Job: hold the middle of a stretched elastomer muscle in an underwater robot, and carry a steel weight. Zero is the upper face of the films, up positive.

The two films pull outward with about 0.065 N per mm of edge. A 6 mm bush passes through on the axis, and 2 mm pins at (-12.5, 2) and (-12.5, 7). The films have holes there, which must not tear or creep. A fixed plate lies at 7.5 mm; a rigid ring below the films is drawn up towards it by a screw. The weight is 16.5 mm across and 6.5 mm high, with a 6.2 mm hole, and goes in from above.

Film beyond R10 does the work, so leave it free, except within 5 mm of the pin holes' edges. The muscle must stay on the bush by itself while the screw is out. Fresh water; ten a year.

The films have to be held all over their middle without a hard edge, so I cure soft silicone, 20 Shore A, straight onto the primed film while it is still stretched. The bond takes the pull and no clamp cuts the film.

The body is 18 mm across and 7.5 mm high, which fills the space up to the plate. A tongue runs out to the two pins and leaves 2 mm of land round their 2.2 mm holes. It joins the round body with 1 mm radii.

The weight sits in a pocket 16 mm wide, so the 1 mm wall grips it by 0.5 mm. The pocket is 6.2 mm deep for a 6.5 mm weight. When the screw draws everything up, the weight squeezes the 1.3 mm pad below it by 0.3 mm, and that pad clamps the films round the bush. The pad's bore is 5.5 mm on a 6 mm bush, which keeps the muscle in place while the screw is out.

CAD program (CadQuery, mm):

```python
"""Hub."""

import math
import cadquery as cq

PAN_ROOF_Z = 6.5
RING_EDGE = 1
FRAME_Z = -1  # the films' upper face, on the scale that has the plate at PAN_ROOF_Z; the part itself is drawn from zero there
HUB_D, HUB_H, TONGUE_LAND = 18, PAN_ROOF_Z - FRAME_Z, 2
HUB_BORE = 5.5  # grips the bush, so that the muscle stays on while the screw is out
HUB_SQUEEZE, HUB_GRIP = 0.3, 0.5  # of the pad under the weight, which clamps the films, and of the wall round it
WEIGHT_D, WEIGHT_H = 16.5, 6.5  # in the hub
PIN_PITCH = 5
PIN_X = -12.5
PIN_Y = 2
PIN_HOLE = 2.2
PINS_AT = [(PIN_X, PIN_Y), (PIN_X, PIN_Y + PIN_PITCH)]


def island(d, land, height):
    """A disc round the bush, with a tongue that leaves so much land round the pins' holes."""
    tongue = (
        cq.Workplane("XY")
        .polyline([(0, 0), *reversed(PINS_AT)])
        .close()
        .offset2D(PIN_HOLE / 2 + land)
        .extrude(height)
    )
    return (
        cq.Workplane("XY")
        .circle(d / 2)
        .extrude(height)
        .union(tongue)
        .edges("|Z")
        .filter(lambda e: e.Center().x < 0 and math.isclose(math.hypot(e.Center().x, e.Center().y), d / 2, abs_tol=0.001))
        .fillet(RING_EDGE)
    )


hub = (
    island(HUB_D, TONGUE_LAND, HUB_H)
    .faces(">Z")
    .workplane(origin=(0, 0, HUB_H))
    .cboreHole(HUB_BORE, WEIGHT_D - HUB_GRIP, WEIGHT_H - HUB_SQUEEZE)
    .pushPoints(PINS_AT)
    .hole(PIN_HOLE)
)

result = hub
```
